One link design, 224,000 a year, makes up both tracks of a small indoor robot, at 7.6 mm pitch, and must grip carpet. With y measured across the track from its inboard edge, in mm, each joint has a steel pin of 1.2 diameter and 41 long, put in from inboard, whose first 2.5 is a 1.6 knurl that must hold; the 20-tooth sprocket drives on round seats of 1.8 radius with 2 mm rings at y = 10.3 to 12.3 and 39.5 to 41.5, the inner ring's teeth thin to 0.8 at their tips, and skid turns can shift a link by 1.2 as it meets them. The wheels run at y = 10 to 16 and 35 to 41 with a deep groove from 17.5 to 33.5 between them, the track may be up to 45 wide, and it pulls with 12 N at stall.

The sprocket wants a round bar, so the link is a 3.2 mm bar, 42 mm wide, with four fingers that hinge in the next link's bar. Acetal slides well on steel pins and moulds in the quantity needed.

The outer tooth ring runs between the bars' ends, beyond the last finger. The inner ring needs a window: 3 mm wide, opening to 4 where the tooth enters. A tooth's 0.8 mm tip finds that mouth up to 1.6 mm out of line, and a skid turn shifts the link by 1.2. Two horns, 4.5 mm high, run in the wheels' groove with 0.5 mm to spare on each side. A notched cleat on the ground side, 3.4 mm from the pin's axis, grips the carpet.

The pin holds in its own bar and turns in the fingers. The bar's bore starts at 1.3 mm with a 1.5 mm seat at the inboard end, which is 0.1 smaller than the knurl. The fingers' bore starts at 1.4 and is set back 0.1, so a pulled track keeps its 7.6 mm pitch. The mould parts through both pin axes, and side slides form the bores. Pockets keep the fingers' walls thin.

CAD program (CadQuery, mm):

```python
"""Track link. A cleated bar with four pocketed fingers, which hinge in the next link's bar. Its walls lean away from the plane of the pins.

x runs from the link's own pin to the next, y from the inboard edge, and z toward the ground.
"""

import cadquery as cq
from math import atan, cos, radians, sin, sqrt, tan

DRAFT = 1
LEAD_IN = 0.3
PITCH = 7.6
TRACK_W = 42
KNUCKLE_R, HINGE_PLAY, SIDE_PLAY = 1.6, 0.25, 0.2
CLEAT_H, CLEAT_BACK, CLEAT_FRONT, CLEAT_RAMP = 3.4, -0.6, 1.4, 4.5
CLEAT_NOTCH_YS, CLEAT_NOTCH_W, CLEAT_NOTCH_DEPTH = (9.2, 19.2, 30), 1.4, 0.7
FINGER_ROOTS = [(2.7, 8.6), (13.5, 18.5), (23, 29.3), (33, 38.3)]  # from and to, across the track
FINGER_TIPS = [(4, 8), (14.8, 18), (23.8, 28.8), (34.3, 37.5)]
FINGER_RIM, POCKET_FLOOR, BUTTRESS = 0.8, -0.5, 0.9
WEB_L, WEB_RIB_W, WEB_RIB_TOP, EDGE_TAB_L, TOOTH_WINDOW = 5.6, 0.9, 1, 4.3, (9.8, 12.8)
HORN_H, HORN_ROOT, HORN_TIP, HORN_OFFSET = 4.5, (3.4, 1.8), (1.4, 1.2), 6.6
WINDOW_LEAD_IN = 0.5
BAR_BORE_D, FINGER_BORE_D, BORE_STEP = 1.3, 1.4, 0.03  # the bores widen by a step at each knuckle toward the link's edges
PIN_D = 1.2
PIN_SUNK = 0.5
PIN_KNURL_D, PIN_KNURL_L, PIN_CONE_L, KNURL_PRESS = 1.6, 2.5, 0.4, 0.1  # the knurl is straight, and only its crests cut into the seat
KNURL_SEAT_D = PIN_KNURL_D - KNURL_PRESS
WHEEL_PLANE = 25.5


def draft(depth, angle=DRAFT):
    """How far a moulded wall leans over this depth."""
    return depth * tan(radians(angle))


def across(y):
    """A workplane at y with the link's x and z on it; it extrudes toward -y."""
    return cq.Workplane("XZ", origin=(0, y, 0))


def drafted(corners, z, height):
    """A prism on a level outline at z, whose walls lean in as it rises or falls by height.

    The corners run counterclockwise.
    """
    up, lean = cq.Vector(0, 0, 1), draft(abs(height))
    base = [cq.Vector(x, y, z) for x, y in corners]
    inward = [up.cross(b - a).normalized() for a, b in zip(base, base[1:] + base[:1])]
    end = [p + up * height + (m + n) * (lean / (1 + m.dot(n)))
           for p, m, n in zip(base, inward[-1:] + inward[:-1], inward)]
    walls = [[a, b, d, c] for a, b, c, d in zip(base, base[1:] + base[:1], end, end[1:] + end[:1])]
    faces = [cq.Face.makeFromWires(cq.Wire.makePolygon(loop, close=True)) for loop in (base, end, *walls)]
    return cq.Solid.makeSolid(cq.Shell.makeShell(faces))


HINGE_R = KNUCKLE_R + HINGE_PLAY
POCKET_START = HINGE_R + BUTTRESS
FINGER_YS = [(y0 + y1) / 2 for y0, y1 in FINGER_TIPS]
WEB_YS = [(before[1] + after[0]) / 2 for before, after in zip(FINGER_TIPS, FINGER_TIPS[1:])]


def hinge_gaps():
    """The rooms in the bar for the fingers of the link before, open backward and inward, where they widen."""
    lean = draft(HINGE_R)
    widths = cq.Sketch()
    for y, (y0, y1) in zip(FINGER_YS, FINGER_TIPS):
        widths.push([(y, 0)]).trapezoid(y1 - y0 + 2 * (SIDE_PLAY + 2 * lean), 4 * HINGE_R, 90 - DRAFT).reset()
    return (
        across(TRACK_W)
        .moveTo(0, HINGE_R)
        .lineTo(-HINGE_R, HINGE_R)
        .lineTo(-HINGE_R, -HINGE_R)
        .lineTo(HINGE_R + lean, -HINGE_R)
        .lineTo(HINGE_R, 0)
        .threePointArc((HINGE_R / sqrt(2), HINGE_R / sqrt(2)), (0, HINGE_R))
        .close()
        .extrude(TRACK_W)
        .intersect(cq.Workplane("YZ", origin=(-PITCH, 0, 0)).placeSketch(widths).extrude(2 * PITCH))
    )


def stepped(bore_d, *ys):
    """The outline of a bore that starts at the first y and widens by a step at each of the next."""
    return [((bore_d + k * BORE_STEP) / 2, y) for k, span in enumerate(zip(ys, ys[1:])) for y in span]


def pin_bores(outboard_half):
    """The inboard or outboard half of the bar's bore and of the fingers'. The halves meet between two knuckles.

    The pin enters from inboard: there both bores have a lead-in, and the bar's has the seat and the stop for the knurl.
    The fingers' bore is set back by its play, so that a pulled track keeps the sprocket's pitch.
    """
    if outboard_half:
        bar, fingers = stepped(BAR_BORE_D, *FINGER_YS[1:], TRACK_W), stepped(FINGER_BORE_D, *WEB_YS[1:], TRACK_W)
    else:
        cone_end, seat_r, first_finger = PIN_SUNK + PIN_KNURL_L + PIN_CONE_L, KNURL_SEAT_D / 2, FINGER_TIPS[0][0]
        stop_low, stop_high = (cone_end - PIN_CONE_L * (d - PIN_D) / (PIN_KNURL_D - PIN_D) for d in (BAR_BORE_D + BORE_STEP, 2 * seat_r))
        bar = [*stepped(BAR_BORE_D, FINGER_YS[1], FINGER_YS[0], stop_low), (seat_r, stop_high), (seat_r, LEAD_IN), (seat_r + LEAD_IN, 0)]
        mouth_r = (FINGER_BORE_D + BORE_STEP) / 2 + LEAD_IN + SIDE_PLAY
        fingers = [*stepped(FINGER_BORE_D, WEB_YS[1], WEB_YS[0], first_finger + LEAD_IN), (mouth_r, first_finger - SIDE_PLAY), (mouth_r, 0)]
    bores = cq.Workplane()
    for x, outline in ((0, bar), (PITCH - (FINGER_BORE_D - PIN_D) / 2, fingers)):
        bores = bores.union(
            cq.Workplane("XY", origin=(x, 0, 0))
            .polyline([(0, outline[0][1]), *outline, (0, outline[-1][1])])
            .close()
            .revolve(360, (0, 0, 0), (0, 1, 0))
        )
    return bores


def finger_plan(root, tip, inset, end):
    """The corners of a finger's outline from the pocket's start to x = end, so far inside its flanks."""
    (r0, r1), (t0, t1) = ((y0 + inset, y1 - inset) for y0, y1 in (root, tip))
    return [(POCKET_START, r0), (WEB_L, t0), (end, t0), (end, t1), (WEB_L, t1), (POCKET_START, r1)]


fingers = cq.Workplane()
for root, tip in zip(FINGER_ROOTS, FINGER_TIPS):
    plan = [(-KNUCKLE_R, root[0]), *finger_plan(root, tip, 0, 2 * PITCH), (-KNUCKLE_R, root[1])]
    fingers = (
        fingers
        .union(cq.Workplane("XY").polyline(plan).close().extrude(POCKET_FLOOR))
        .union(drafted(plan, 0, CLEAT_H))
        .union(drafted(plan, POCKET_FLOOR, -CLEAT_H))
    )
fingers = fingers.intersect(
    across(TRACK_W)
    .moveTo(PITCH, KNUCKLE_R)
    .lineTo(CLEAT_FRONT + BUTTRESS, KNUCKLE_R)
    .lineTo(CLEAT_FRONT, KNUCKLE_R + BUTTRESS)
    .lineTo(0, 0)
    .lineTo(0, -KNUCKLE_R)
    .lineTo(PITCH, -KNUCKLE_R)
    .threePointArc((PITCH + KNUCKLE_R, 0), (PITCH, KNUCKLE_R))
    .close()
    .extrude(TRACK_W)
)
# Ribbed webs close the gaps between the fingers, and a tab reaches to the inboard edge
for y0, y1, end in ((0, FINGER_YS[0], EDGE_TAB_L), (FINGER_YS[0], FINGER_YS[-1], WEB_L)):
    fingers = fingers.union(
        across(y1)
        .polyline([(0, -KNUCKLE_R), (end - draft(KNUCKLE_R), -KNUCKLE_R), (end, 0), (end - draft(WEB_RIB_TOP), WEB_RIB_TOP),
                   (end - WEB_RIB_W + draft(WEB_RIB_TOP - POCKET_FLOOR), WEB_RIB_TOP), (end - WEB_RIB_W, POCKET_FLOOR),
                   (KNUCKLE_R, POCKET_FLOOR), (KNUCKLE_R, 0), (0, 0)])
        .close()
        .extrude(y1 - y0)
    )
# The window for the inner sprocket's teeth, with a lead-in on their side
half_w, throat = (TOOTH_WINDOW[1] - TOOTH_WINDOW[0]) / 2, WINDOW_LEAD_IN - KNUCKLE_R
flank = [(half_w + WINDOW_LEAD_IN, -KNUCKLE_R), (half_w + draft(-throat), throat), (half_w, 0), (half_w + draft(KNUCKLE_R), KNUCKLE_R)]
fingers = fingers.cut(
    cq.Workplane("YZ", origin=(0, sum(TOOTH_WINDOW) / 2, 0))
    .polyline([*flank, *[(-y, z) for y, z in reversed(flank)]])
    .close()
    .extrude(PITCH)
)
# Pockets
for root, tip in zip(FINGER_ROOTS, FINGER_TIPS):
    mouth = finger_plan(root, tip, FINGER_RIM + draft(KNUCKLE_R), PITCH - KNUCKLE_R)
    fingers = fingers.cut(drafted(mouth, KNUCKLE_R, POCKET_FLOOR - KNUCKLE_R))

# The bar, round where the sprocket drives it, with its cleat
link = (
    across(TRACK_W)
    .moveTo(KNUCKLE_R, 0)
    .lineTo(CLEAT_FRONT, CLEAT_H)
    .lineTo(CLEAT_BACK, CLEAT_H)
    .lineTo(-KNUCKLE_R, 0)
    .threePointArc((0, -KNUCKLE_R), (KNUCKLE_R, 0))
    .close()
    .extrude(TRACK_W)
)
# The cleat's ends curve down from its top, where the arc is level
ramp_h = CLEAT_H - KNUCKLE_R
ramp_r, half_angle = (CLEAT_RAMP**2 + ramp_h**2) / (2 * ramp_h), atan(ramp_h / CLEAT_RAMP)
for edge, inward in ((0, 1), (TRACK_W, -1)):
    link = link.cut(
        cq.Workplane("YZ", origin=(-KNUCKLE_R, 0, 0))
        .moveTo(edge, KNUCKLE_R)
        .lineTo(edge, CLEAT_H)
        .lineTo(edge + inward * CLEAT_RAMP, CLEAT_H)
        .threePointArc(
            (edge + inward * (CLEAT_RAMP - ramp_r * sin(half_angle)), CLEAT_H - ramp_r * (1 - cos(half_angle))),
            (edge, KNUCKLE_R),
        )
        .close()
        .extrude(2 * KNUCKLE_R)
    )
notches = (
    cq.Sketch()
    .push([(y, CLEAT_H) for y in CLEAT_NOTCH_YS])
    .trapezoid(CLEAT_NOTCH_W, 2 * CLEAT_NOTCH_DEPTH, 90 - DRAFT, angle=180)
    .reset()
)
link = link.cut(cq.Workplane("YZ", origin=(-KNUCKLE_R, 0, 0)).placeSketch(notches).extrude(2 * KNUCKLE_R))
link = link.union(fingers)
# Guide horns
for y in (WHEEL_PLANE - HORN_OFFSET, WHEEL_PLANE + HORN_OFFSET):
    link = link.union(
        cq.Workplane("XY", origin=(PITCH / 2, y, -KNUCKLE_R))
        .rect(*HORN_ROOT)
        .workplane(offset=-HORN_H)
        .rect(*HORN_TIP)
        .loft()
    )
link = link.cut(hinge_gaps()).cut(pin_bores(outboard_half=False)).cut(pin_bores(outboard_half=True))

result = link
```
